A hydraulic motor drives a planetary gear through this shaft, at 215 N m and 178 rpm, in both directions. It has no bearings and centres itself between three planets.

Lengths run from the end of the motor's shaft:
- A coupling sleeve, broached SAE 15T 16/32 with 30 degree flanks, reaches to 49.5 mm.
- Three equally spaced planets lie between 120.2 and 160.2: 26 teeth, module 2, 20 degrees, profile shift 0.15, on a 38 mm radius. The ring has 64 teeth, and the ratio from shaft to ring is to be near 5.8.
- A steel ball, which turns with the ring, limits the shaft's way outward at 168.5.
- The shaft goes in from the motor's end, through a 29 mm bore.
- It runs in gear oil. 600 a year.

Near 5.8 to 1 with a 64-tooth ring means 11 teeth. Three planets can then stand equally spaced, since (64 + 11) / 3 is a whole number. So few teeth would be undercut, and a profile shift of 0.4 prevents that. Their tips measure 27.6 mm and pass the 29 mm bore.

The teeth see heavy contact, so the shaft is 16MnCr5, turned, hobbed at both ends and case-hardened. The toothed length is 49 mm, more than the planets' width, and covers them wherever the shaft floats. It has 0.5 mm of play at each end, and the end that meets the ball is ground.

Between gear and spline the shaft is necked to 18.4 mm, just under the gear's root diameter, so both hobs run out freely. Torsion there is 16 × 215 N m / (π × 18.4³) = 176 MPa. The spline engages over 26 mm, and a stock module 1.5 hob cuts it.

The part in FreeCAD (millimetres):

```python
"""Sun shaft. Z runs outward along its axis, and the end of the motor's shaft lies at z = -40."""

import math
import FreeCAD as App
import Part
from FreeCAD import Vector

BIG_LEAD = 1  # lead-in chamfer at both ends


class Teeth:
    def __init__(self, count, module, angle, shift):
        self.count, self.module, self.angle, self.shift = count, module, angle, shift


SPIGOT_END = -30
COVER_AT = 127
BALL_OUT = 2
SUN = Teeth(11, 2, 20, 0.4)
BACKLASH, SPLINE_PLAY = 0.1, 0.04  # off each tooth
SUN_PLAY = 0.5  # at each end; the sun floats between its planets
SUN_SPLINE_L, SUN_FACE, SUN_NECK_D, NECK_FILLET = 26, 49, 18.4, 3
COVER_POCKET = 3.5
SUN_END = COVER_AT + COVER_POCKET - BALL_OUT - SUN_PLAY
BRAKE_L = 62
MOTOR_FACE = SPIGOT_END - BRAKE_L
SUN_SPLINE = Teeth(15, 1.5, 25, 0.45)  # fits the coupling sleeve's broached spline: a stock hob gives its flanks within 0.05
MOTOR_SHAFT_END = MOTOR_FACE + 52
SUN_START = MOTOR_SHAFT_END + SUN_PLAY


def on_section(r, z):
    """A point of a half section. It lies on -X, where both sets of teeth have a gap, so that no tooth gets a seam."""
    return Vector(-r, 0, z)


def turned(wire):
    return Part.Face(wire).revolve(Vector(0, 0, 0), Vector(0, 0, 1), 360)


def half_section(points):
    """Half the section of a turned piece, as (radius, height), ready to revolve about Z."""
    return Part.makePolygon([on_section(r, z) for r, z in points + points[:1]])


def radius_of(teeth, modules=0):
    """The radius that lies so many modules outside the shifted pitch line: 1 at a gear's tips, -1.25 at its roots."""
    return teeth.module * (teeth.count / 2 + teeth.shift + modules)


def base_radius(teeth):
    return teeth.module * teeth.count / 2 * math.cos(math.radians(teeth.angle))


def flank_angle(teeth, thinning, r):
    """Degrees from the middle of an involute tooth to its flank at radius r."""
    alpha, roll = math.radians(teeth.angle), math.acos(min(1, base_radius(teeth) / r))
    half = (math.pi / 2 + 2 * teeth.shift * math.tan(alpha) - thinning / teeth.module) / teeth.count
    return math.degrees(half + math.tan(alpha) - alpha - math.tan(roll) + roll)


def polar(r, degrees):
    return Vector(r * math.cos(math.radians(degrees)), r * math.sin(math.radians(degrees)), 0)


def gear_outline(teeth, thinning, root, tip):
    """An involute outline with a tooth on +X; root and tip in modules. With negative thinning it is the hole of an inner gear."""
    root_r, tip_r = radius_of(teeth, root), radius_of(teeth, tip)
    start_r = max(root_r, base_radius(teeth))
    flank = [(r, flank_angle(teeth, thinning, r)) for r in (start_r, (start_r + tip_r) / 2, tip_r)]
    step, foot, land = 360 / teeth.count, flank[0][1], flank[-1][1]
    edges = []
    for k in range(teeth.count):
        mid = k * step
        if start_r > root_r:
            edges.append(Part.LineSegment(polar(root_r, mid - foot), polar(start_r, mid - foot)))
        edges.append(Part.Arc(*[polar(r, mid - a) for r, a in flank]))
        edges.append(Part.Arc(polar(tip_r, mid - land), polar(tip_r, mid), polar(tip_r, mid + land)))
        edges.append(Part.Arc(*[polar(r, mid + a) for r, a in reversed(flank)]))
        if start_r > root_r:
            edges.append(Part.LineSegment(polar(start_r, mid + foot), polar(root_r, mid + foot)))
        edges.append(Part.Arc(polar(root_r, mid + foot), polar(root_r, mid + step / 2), polar(root_r, mid + step - foot)))
    return Part.Face(Part.Wire([edge.toShape() for edge in edges]))


ROOT = -1.25
GEAR_TIP = 1
SPLINE_TIP = 0.5


def outer_teeth(teeth):
    return gear_outline(teeth, BACKLASH, ROOT, GEAR_TIP)


def outer_spline(teeth):
    return gear_outline(teeth, SPLINE_PLAY, ROOT, SPLINE_TIP)


def tooth_gaps(outline, start, end):
    """What a hob takes off a blank between two heights."""
    blank = Part.makeCylinder(outline.BoundBox.XMax + 2, end - start, Vector(0, 0, start))
    teeth = outline.translated(Vector(0, 0, start)).extrude(Vector(0, 0, end - start))
    return blank.cut(teeth)


def neck_section(d, start, end):
    """What is turned off a shaft to leave a neck with filleted ends."""
    r, f = d / 2, NECK_FILLET
    bend = f * (1 - math.sqrt(0.5))
    outside = r + d
    return Part.Wire([edge.toShape() for edge in (
        Part.LineSegment(on_section(outside, start), on_section(r + f, start)),
        Part.Arc(on_section(r + f, start), on_section(r + bend, start + bend), on_section(r, start + f)),
        Part.LineSegment(on_section(r, start + f), on_section(r, end - f)),
        Part.Arc(on_section(r, end - f), on_section(r + bend, end - bend), on_section(r + f, end)),
        Part.LineSegment(on_section(r + f, end), on_section(outside, end)),
        Part.LineSegment(on_section(outside, end), on_section(outside, start)),
    )])


SUN_TIP_R, SUN_SPLINE_R = radius_of(SUN, GEAR_TIP), radius_of(SUN_SPLINE, SPLINE_TIP)
SUN_NECK = (SUN_START + SUN_SPLINE_L, SUN_END - SUN_FACE)

shaft = turned(half_section([(0, SUN_START), (SUN_SPLINE_R - BIG_LEAD, SUN_START), (SUN_SPLINE_R + 1, SUN_START + BIG_LEAD + 1),
                             (SUN_TIP_R + 1, SUN_NECK[1]), (SUN_TIP_R + 1, SUN_END - BIG_LEAD - 1), (SUN_TIP_R - BIG_LEAD, SUN_END), (0, SUN_END)]))
shaft = shaft.cut(turned(neck_section(SUN_NECK_D, *SUN_NECK)))
shaft = shaft.cut(tooth_gaps(outer_spline(SUN_SPLINE), SUN_START, SUN_NECK[0] + NECK_FILLET))
shaft = shaft.cut(tooth_gaps(outer_teeth(SUN), SUN_NECK[1] - NECK_FILLET, SUN_END))

result = shaft
Part.show(result)
```
